A hovering helicopter gets no wind through its engine bay, so its 15 cc engine needs a fan on the crankshaft. Design that fan.

Heights are from the upper face of the crankshaft's top bearing.
- Shaft 8 mm, 13,000 rpm. The fan is clamped between the bearing's inner ring (10.5 mm across) at 0 and a starter cone, 22 mm across, at 15.5.
- The bearing's outer ring turns at another speed, or stands still, and must not be touched.
- A gear wheel runs below, with its top at -0.5.
- The housing is 64 mm inside, with its ceiling at 16.5 and a 42 mm inlet in it. A lip with a 58 mm bore surrounds the fan from 1.5 to 3.5.
- The electric starter's torque passes through the clamped faces.
- Warm, oily air. Ten a year.

The air comes in at the middle of the ceiling and must leave at the rim, so this is a centrifugal fan: a back disc with eight straight radial blades. The disc is 56 mm across and runs 1 mm inside the lip, which keeps air from leaking back beneath it.

At 13,000 rpm a blade of 0.8 g pulls outward with about 32 N, 6 mm above the disc. On a root 13 mm long and 2 mm thick that is less than 4 MPa. Aluminium 6061 carries it easily.

I turn the blank and ream the bore, then mill the blades from the solid, so there are no joints to fly apart. The 16 mm hub takes the clamping force. Underneath, a 10.5 mm boss stands 1.5 mm proud, touches only the bearing's inner ring and lifts the disc clear of the gear.

The part in CadQuery (millimetres):

```python
"""Fan. The brief's heights start at z = -0.5, the foot of the boss."""

import cadquery as cq

FAN_H = 15
FAN_R = 28
FAN_BACK = 3
FAN_BLADES = 8

fan = (
    cq.Workplane("XZ")
    .polyline([
        (8 / 2, -0.5),
        (10.5 / 2, -0.5),
        (10.5 / 2, 1),
        (FAN_R, 1),
        (FAN_R, FAN_BACK),
        (16 / 2, FAN_BACK),
        (16 / 2, FAN_H),
        (8 / 2, FAN_H),
    ])
    .close()
    .revolve(360, (0, 0, 0), (0, 1, 0))
)

blades = (
    cq.Workplane("XY")
    .workplane(offset=FAN_BACK)
    .polarArray(21, 0, 360, FAN_BLADES)
    .slot2D(13, 2)
    .extrude(FAN_H - FAN_BACK)
)

result = fan.union(blades)
```
